This is the part that the wearer of our exoskeleton stands on. It rests on four force sensors, so that we can read how he loads his foot, and it carries his shoe binding.

Positions are from the ankle, x forward along the shoe's centre line. The sensors are 26 mm across and 12 mm high, stand at x = -76 and 152, y = ±22, and have M5 threads in their tops. The binding has a flat base from x = -70 to 140, 100 mm wide, held by M5 screws at x = -30 and 72; nothing may stand up under it. Shoes are up to 290 by 105 mm. The wearer weighs 80 kg; allow twice that for a hard step. The foot plate lies 12 mm below and mustn't be touched, or the readings are wrong. Keep it light, since it swings with every step. Six a year, for both feet.

A flat plate on four sensors needs only a contour and holes, so it is laser-cut from 8 mm 7075-T6, then drilled, tapped, countersunk, chamfered and painted.

The outline is 300 mm long and up to 114 mm wide, which holds the largest shoe. It is symmetrical about the centre line, so one part fits both feet.

Two windows, 48 mm wide, save weight. They leave a 24 mm land at x = 72 for the binding's front screw. At the rear window the two side strips are together about 57 mm wide. The wearer's 785 N midway between sensors 228 mm apart gives 45 N·m, and over 613 mm³ that is 73 MPa. A hard step doubles it to about 146 MPa, well inside 7075. The sag is then about 2 mm of the 12 mm below.

Sensor screws are countersunk so that nothing stands up under the shoe. The binding's M5 threads run through the full 8 mm.

CAD program (CadQuery, mm):

```python
"""Tread plate."""

import math
import cadquery as cq

CLEAR = {2.5: 2.7, 3: 3.4, 4: 4.5, 5: 5.5, 6: 6.6, 8: 9, 10: 11}
TREAD_T = 8
FOOT_SHAPE = [(-64, 46), (105, 57), (142, 48)]  # (x, radius) of heel, ball and toe
FOOT_CELLS = [(x, y) for x in (-76, 152) for y in (-22, 22)]
BINDING_SCREWS = [(-30, 0), (72, 0)]


def polar(radius, degrees, centre=(0, 0)):
    return centre[0] + radius * math.cos(math.radians(degrees)), centre[1] + radius * math.sin(math.radians(degrees))


# The outline that a belt takes round the three circles
(heel_x, heel_r), (ball_x, ball_r), (toe_x, toe_r) = FOOT_SHAPE
heel, ball, toe = (heel_x, 0), (ball_x, 0), (toe_x, 0)
rear = math.degrees(math.acos((heel_r - ball_r) / (ball_x - heel_x)))
front = math.degrees(math.acos((ball_r - toe_r) / (toe_x - ball_x)))
middle = (rear + front) / 2

plate = (
    cq.Workplane("XY")
    .moveTo(*polar(heel_r, -rear, heel))
    .lineTo(*polar(ball_r, -rear, ball))
    .threePointArc(polar(ball_r, -middle, ball), polar(ball_r, -front, ball))
    .lineTo(*polar(toe_r, -front, toe))
    .threePointArc((toe_x + toe_r, 0), polar(toe_r, front, toe))
    .lineTo(*polar(ball_r, front, ball))
    .threePointArc(polar(ball_r, middle, ball), polar(ball_r, rear, ball))
    .lineTo(*polar(heel_r, rear, heel))
    .threePointArc((heel_x - heel_r, 0), polar(heel_r, -rear, heel))
    .close()
    .extrude(TREAD_T)
)

for x0, x1 in ((-18, 60), (84, 134)):
    window = (
        cq.Workplane("XY")
        .center((x0 + x1) / 2, 0)
        .rect(x1 - x0, 48)
        .extrude(TREAD_T)
        .edges("|Z")
        .fillet(14)
    )
    plate = plate.cut(window)

plate = (
    plate.faces(">Z")
    .workplane(origin=(0, 0, TREAD_T))
    .pushPoints(FOOT_CELLS)
    .cskHole(CLEAR[5], 11.25, 90)
)
plate = (
    plate.faces(">Z")
    .workplane(origin=(0, 0, TREAD_T))
    .pushPoints(BINDING_SCREWS)
    .hole(5)
)

result = plate
```
